Wheel for closing a small vacuum valve by hand, sometimes gloved. Heights are from the underside of its hub.

It sits on a bronze nut with a 15.9 mm neck whose top end is at 12.5 mm. The neck has two flats, 90° apart, 7.3 mm from the axis and 6 mm high, centred at 5.5 mm; the drive goes through them. A circlip on the neck sweeps 22.6 mm across and reaches up to 1.3 mm. Through the nut a 10 mm rod rises to 28.5 mm when the valve is open.

The valve's cover lies 8 mm below the hub, with screw heads 4 mm high on a 58.7 mm circle. The wheel may be 80 mm across and 53 mm high at most. It must come off for service.

Shutting takes 1 N m, and a strong hand may give 5 N m. Show that it turns both ways. Indoor air, 400 a year.

At 60 mm across, 1 N m takes about 33 N at the rim, which fingers manage easily. Eight flutes, 2.4 mm deep with blended edges, give a glove its grip.

The rim starts 18 mm above the hub's underside. That leaves 22 mm over the screw heads for fingertips, and a bare 32 mm hub where a key reaches the set screws. Two M5 holes, 90° apart at 5.5 mm, aim them at the nut's flats.

The hub is bored in steps: 24 mm wide and 1.5 mm deep over the circlip, 16 mm for the neck, then 11 mm up to 30 mm for the rising rod. The step at 12.5 mm rests on the nut's end and sets the height. The domed top reaches 34.5 mm, so 4.5 mm of roof remains.

Two mirrored arrows are milled to one flat floor. In a dome they grow shallower outwards, and their outer barbs are barely cut.

Aluminium 6061-T6, turned, milled and anodised, needs no tooling.

The model, in FreeCAD:

```python
"""Handwheel."""

import math

import FreeCAD as App
import Part
from FreeCAD import Vector

EDGE = 0.5  # chamfer on the hub's lower rim
CF_D = 54
BODY_H = 82
LOW_PORT = 20.5
FLANGE_T, PLATE_T, GUIDE_T, BONNET_T = 5.3, 5.7, 5, 5
FLANGE_SOCKET = 1
BONNET_SPIGOT = 1.5
NECK_D = 16
NUT_L = 30.5
SHOULDER_T = 2.5
WASHER_T = 1
HUB_GAP = 8
HUB_D, HUB_H = 32, 18
WHEEL_D, RIM_H, WHEEL_H = 60, 29.5, 34.5
DOME_R = ((WHEEL_D / 2) ** 2 + (WHEEL_H - RIM_H) ** 2) / (2 * (WHEEL_H - RIM_H))
FLUTES, FLUTE_R, FLUTE_DEPTH, FLUTE_BLEND = 8, 5, 2.4, 2
RIM_ROUND, RIM_UNDER_ROUND = 1.5, 1
SET_D, SET_H, SET_ANGLES = 5, 5.5, (0, -90)
CLIP_ROOM_D, CLIP_ROOM_H = 24, 1.5
STEM_ROOM_D, STEM_ROOM_H = 11, 30  # the stem rises into it
ARROW_OUTER = (18.7, 72), (19, 43), (21.1, -5)
ARROW_INNER = (14.5, 70), (16.2, 31), (19.2, -5)
ARROW_HEAD = (16, -5), (20.4, -15), (24.2, -5)
ARROW_FLOOR = 31.2
ARROW_CORNER = 0.8  # the cutter's radius in the corners
Z_BODY = CF_D / 2 - LOW_PORT
Z_FLANGE = Z_BODY + BODY_H - FLANGE_SOCKET
Z_PLATE = Z_FLANGE + FLANGE_T
Z_GUIDE = Z_PLATE + PLATE_T
Z_BONNET = Z_GUIDE + GUIDE_T
Z_TOP = Z_BONNET + BONNET_T
Z_NUT = Z_BONNET - BONNET_SPIGOT - WASHER_T - SHOULDER_T
Z_WHEEL = Z_TOP + HUB_GAP
HUB_BORE_DEPTH = Z_NUT + NUT_L - Z_WHEEL


def polar(radius, angle):
    return Vector(radius * math.cos(math.radians(angle)), radius * math.sin(math.radians(angle)), 0)


def wheel_outline():
    rim_r = WHEEL_D / 2
    flute_at = rim_r - FLUTE_DEPTH + FLUTE_R
    blend_at = rim_r - FLUTE_BLEND
    reach = FLUTE_R + FLUTE_BLEND
    # angle between the centres of a flute and its blends
    half = math.degrees(math.acos((flute_at**2 + blend_at**2 - reach**2) / (2 * flute_at * blend_at)))
    step = 360 / FLUTES
    edges = []
    for i in range(FLUTES):
        angle = i * step
        flute = polar(flute_at, angle)
        ends, middles, touches = [], [], []
        for side in (angle - half, angle + half):
            centre = polar(blend_at, side)
            end = polar(rim_r, side)
            touch = flute + (centre - flute) * (FLUTE_R / reach)
            ends.append(end)
            touches.append(touch)
            middles.append(centre + (end + touch - centre * 2).normalize() * FLUTE_BLEND)
        edges += [
            Part.Arc(ends[0], middles[0], touches[0]).toShape(),
            Part.Arc(touches[0], polar(rim_r - FLUTE_DEPTH, angle), touches[1]).toShape(),
            Part.Arc(touches[1], middles[1], ends[1]).toShape(),
            Part.Arc(ends[1], polar(rim_r, angle + step / 2), polar(rim_r, angle + step - half)).toShape(),
        ]
    return Part.Face(Part.Wire(edges))


def arrow_pocket():
    """The arrow's cutter, from the floor to as far above the wheel's top."""
    outer, inner, head = ([polar(*p) for p in line] for line in (ARROW_OUTER, ARROW_INNER, ARROW_HEAD))
    outline = Part.Wire([
        Part.Arc(*outer).toShape(),
        *Part.makePolygon([outer[-1], *reversed(head), inner[-1]]).Edges,
        Part.Arc(*reversed(inner)).toShape(),
        Part.LineSegment(inner[0], outer[0]).toShape(),
    ])
    pocket = Part.Face(outline).extrude(Vector(0, 0, 2 * (WHEEL_H - ARROW_FLOOR)))
    corners = [
        e for e in pocket.Edges
        if any(math.hypot(e.CenterOfMass.x - p.x, e.CenterOfMass.y - p.y) < 1e-3 for p in (inner[0], outer[0], *head))
    ]
    return pocket.makeFillet(ARROW_CORNER, corners).translated(Vector(0, 0, ARROW_FLOOR))


# the sphere lies on its side, to keep its poles and seam off the dome
dome = Part.makeSphere(DOME_R)
dome.Placement = App.Placement(Vector(0, 0, WHEEL_H - DOME_R), App.Rotation(Vector(0, 1, 0), 90))
wheel = wheel_outline().translated(Vector(0, 0, HUB_H)).extrude(Vector(0, 0, WHEEL_H))
wheel = dome.common(wheel)
top = [f for f in wheel.Faces if isinstance(f.Surface, Part.Sphere)][0]
wheel = wheel.makeFillet(RIM_ROUND, top.Edges)
underside = min(wheel.Faces, key=lambda f: f.CenterOfMass.z)
wheel = wheel.makeFillet(RIM_UNDER_ROUND, underside.Edges)

hub = Part.makeCylinder(HUB_D / 2, HUB_H)
hub = hub.makeChamfer(EDGE, [e for e in hub.Edges if abs(e.CenterOfMass.z) < 1e-3])
wheel = wheel.fuse(hub)

for d, depth in (
    (NECK_D, HUB_BORE_DEPTH),
    (CLIP_ROOM_D, CLIP_ROOM_H),
    (STEM_ROOM_D, STEM_ROOM_H),
):
    wheel = wheel.cut(Part.makeCylinder(d / 2, depth))
for angle in SET_ANGLES:
    wheel = wheel.cut(Part.makeCylinder(SET_D / 2, HUB_D, Vector(0, 0, SET_H), polar(1, angle)))

# the second arrow is the first turned over about the wheel's top
arrow = arrow_pocket()
wheel = wheel.cut([arrow, arrow.rotated(Vector(0, 0, WHEEL_H), Vector(0, 1, 0), 180)])

result = wheel
Part.show(result)
```
